Please design the rotating back cover of our outer-rotor motor; we need 1,200 a year. Datum is the end face of the rotor ring: 132 mm outside, 118 mm bore, six M3 threads on a 125.5 mm circle.

A 65 mm bearing, 7 mm wide, lies from 5 mm inside the datum to 2 mm outside and must float axially. Beyond it a wave washer, 59 by 64.5 mm and 1 mm high when fitted, presses with 120 N. The 50 mm shaft passes through. Windings between 42.5 and 54 mm radius come within 1.2 mm of the datum. A fixed plate stands 6 mm outside.

On hip motors a stop block covers one screw position from 52 to 66 mm radius. Its flanks run 1.3 mm inside the lines 15 degrees either side, and it pushes sideways with 290 N. The bearing load is 550 N, tripled on bumps.

At 1,200 a year a die-casting tool pays, and only the seat, the spigot, the holes, the face on the ring and the stop block's two rib flanks need accurate faces. So I cast the cover in A380 and mill those.

The bearing seat is 65.02 mm across, which lets the outer ring slide, and 8 mm deep for bearing plus washer. A 1.5 mm lip with a 58 mm opening backs the whole washer. The boss round the seat has a 5 mm wall and ends level with the bearing, well inside the windings.

From there a disc only 2.5 mm thick runs out to the ring, as the windings leave little depth. Twelve ribs, 2.5 mm wide and 1.5 mm high, stiffen it against the bearing load. They stand midway between the 30 degree positions, so every screw head has room. Two neighbouring ribs also grip the stop block with 0.05 mm of play a side, so its push doesn't rest on one M3 screw. Left as cast they couldn't: cast flanks vary by more than that, their 10 degree draft would open the play to 0.3 mm at the top, and the casting's radius at their foot would lift the block. So the two ribs beside one screw hole are cast 0.7 mm wider on the side facing it, and from 51 mm radius outward a 3 mm cutter mills those flanks upright, 1.25 mm from the rib's middle line. It runs 0.2 mm into the disc, which clears the radius from under the block. On a hip motor the cover is turned so that this pair stands at the stop block. The outermost face is 4.5 mm from the datum, 1.5 mm clear of the plate.

The part in FreeCAD (millimetres):

```python
"""Back cover."""

import math
import FreeCAD as App
import Part
from FreeCAD import Vector

LEAD_IN = 0.5
PILOT_PLAY = 0.04
BOND_PLAY = 0.02  # on the seat's diameter; the outer ring must slide here, so no retaining compound
CLEAR = {2.5: 2.9, 3: 3.4, 4: 4.5, 5: 5.5, 6: 6.6}
BEARINGS = {"6810": (50, 65, 7, 54), "7001": (12, 28, 8, 17.1)}  # bore, outside, width, inner ring
Z_AXIS = Vector(0, 0, 1)


def polar(r, angle):
    return Vector(r * math.cos(math.radians(angle)), r * math.sin(math.radians(angle)), 0)


def circle_of(r, count, first=0):
    return [polar(r, first + k * 360 / count) for k in range(count)]


MOTOR_R = 66
WAVE_WASHER = (59, 64.5, 1)  # bore, outside, fitted height; preloads the back bearing, whose outer ring floats
OUTPUT_R, OUTPUT_PILOT_R = 37.5, 29
RING_SCREW_R = 62.75
LEDGE_R = 59  # the magnets stop on this step in the ring's bore
COVER_T, COVER_BOSS_R, COVER_OUT, COVER_IN, COVER_SPIGOT = 2.5, 41.5, 4.5, 4, 1.5
COVER_RIBS, RIB_W, RIB_H = 12, 2.5, 1.5
GRIP_STOCK, GRIP_CUTTER, GRIP_R, GRIP_RELIEF = 0.7, 3, 51, 0.2  # the stop block's rib flanks: stock, cutter, where milling begins, depth into the disc
RING_SCREWS = circle_of(RING_SCREW_R, 6)


def turned(profile):
    points = [Vector(r, 0, z) for r, z in profile]
    face = Part.Face(Part.makePolygon(points + points[:1]))
    return face.revolve(Vector(0, 0, 0), Z_AXIS, 360)


COVER_SEAT_R, COVER_LIP_Z = (BEARINGS["6810"][1] + BOND_PLAY) / 2, BEARINGS["6810"][2] - COVER_IN


def cover_hollow(boss_r, spigot_r):
    return [(spigot_r - 2, -COVER_SPIGOT), (spigot_r - 2.5, 0), (boss_r + 0.5, 0)]


def cover_rib(angle, y=0):
    """A radial rib on the disc, drafted 10 degrees on all sides."""
    x0, x1 = COVER_BOSS_R - 1.5, MOTOR_R - 1.5
    inset = RIB_H * math.tan(math.radians(10))
    rib = Part.makeWedge(x0, 0, -RIB_W / 2, -RIB_W / 2 + inset, x0 + inset,
                         x1, RIB_H, RIB_W / 2, RIB_W / 2 - inset, x1 - inset)
    rib.rotate(Vector(0, 0, 0), Vector(1, 0, 0), 90)  # the wedge narrows along y; stand it up
    rib.translate(Vector(0, y, COVER_T))
    return rib.rotated(Vector(0, 0, 0), Z_AXIS, angle)


def cover_ribs():
    return [cover_rib((k + 0.5) * 360 / COVER_RIBS) for k in range(COVER_RIBS)]


def stop_grip(cover):
    """The two ribs beside the first screw hole: cast wider toward it, then milled upright to grip the stop block."""
    for side in (-1, 1):
        angle, y = side * 180 / COVER_RIBS, -side * (RIB_W + GRIP_CUTTER) / 2
        cover = cover.fuse(cover_rib(angle, -side * GRIP_STOCK)).removeSplitter()
        r, z, end = GRIP_CUTTER / 2, COVER_T - GRIP_RELIEF, GRIP_R + 20
        a, b = Vector(GRIP_R, y + r, z), Vector(GRIP_R, y - r, z)
        c, d = Vector(end, y - r, z), Vector(end, y + r, z)
        path = Part.Wire([
            Part.Arc(a, Vector(GRIP_R - r, y, z), b).toShape(),
            Part.LineSegment(b, c).toShape(),
            Part.LineSegment(c, d).toShape(),
            Part.LineSegment(d, a).toShape(),
        ])
        milled = Part.Face(path).extrude(Vector(0, 0, COVER_OUT - z))
        cover = cover.cut(milled.rotated(Vector(0, 0, 0), Z_AXIS, angle))
    return cover


def make_cover(depth, boss_r, spigot_r, holes):
    bore = [(COVER_SEAT_R + LEAD_IN, -depth), (COVER_SEAT_R, LEAD_IN - depth), (COVER_SEAT_R, COVER_LIP_Z), (OUTPUT_PILOT_R, COVER_LIP_Z), (OUTPUT_PILOT_R, COVER_OUT)]
    rim = [(MOTOR_R, COVER_T), (MOTOR_R, 0), (spigot_r, 0), (spigot_r, 0.4 - COVER_SPIGOT), (spigot_r - 0.4, -COVER_SPIGOT)]
    cover = turned([*bore, (COVER_BOSS_R, COVER_OUT), (COVER_BOSS_R + 0.5, COVER_T), *rim, *cover_hollow(boss_r, spigot_r), (boss_r, -depth)])
    cover = cover.multiFuse(cover_ribs()).removeSplitter()
    cover = stop_grip(cover)
    cover = cover.cut([Part.makeCylinder(CLEAR[3] / 2, COVER_T, at) for at in holes])
    return cover.removeSplitter()


result = make_cover(COVER_IN + WAVE_WASHER[2], OUTPUT_R, LEDGE_R - PILOT_PLAY / 2, RING_SCREWS)
Part.show(result)
```
